A drain valve is joined to a tank's outlet pipe by a union nut, and comes off for service. The joint between them needs a flat seal.

- The pipe's end has a recess 80 mm across and 2 mm deep. The pipe's bore is 68.9 mm.
- The valve's flat collar is 85 mm across with a bore of 63 mm. The nut draws it up until metal meets metal.
- The liquid is alkaline detergent with oil and sludge, up to 70 °C, at about 17 kPa.
- The seal must stay in its recess while the valve is offered up from the side.
- It must not narrow the pipe.
- Twelve a year, plus spares.

Since the metal faces close on each other, the recess alone sets the squeeze. A ring 2.5 mm thick in a 2 mm recess is pressed by a fifth, however hard the nut is pulled.

Rubber doesn't shrink, it only moves aside, so the ring must not fill its seat. At 81 mm outside and 74 mm inside it has 2130 mm³; the recess outside the pipe's bore holds 2596 mm³. Almost a fifth stays free.

The outside is 1 mm larger than the recess, so the ring grips it and stays put. The pipe lies level: a ring of 78 mm outside and 70 mm inside, with 1 mm of play all round, stands loose on its edge and can tip out while the valve is offered up. It also sinks by 1 mm, and its upper edge then hangs 0.45 mm into the pipe's bore, more once it is pressed. The gripped ring, pressed to 2 mm, keeps a bore of 71 mm, clear of the pipe's.

FKM, peroxide cured, stands both oil and hot alkali. The ring is cut from sheet: with so few a year a mould would never pay.

CAD program (OpenSCAD, mm):

```openscad
// Union gasket.

$fn = 192;

GASKET = 2.5;
UNION_GASKET = [81, 74];  // outside, bore; it grips its recess of 80

eps = 0.01;

module ring(outside, bore, high) {
    difference() {
        cylinder(d = outside, h = high);
        translate([0, 0, -eps])
            cylinder(d = bore, h = high + 2 * eps);
    }
}

ring(UNION_GASKET[0], UNION_GASKET[1], GASKET);
```
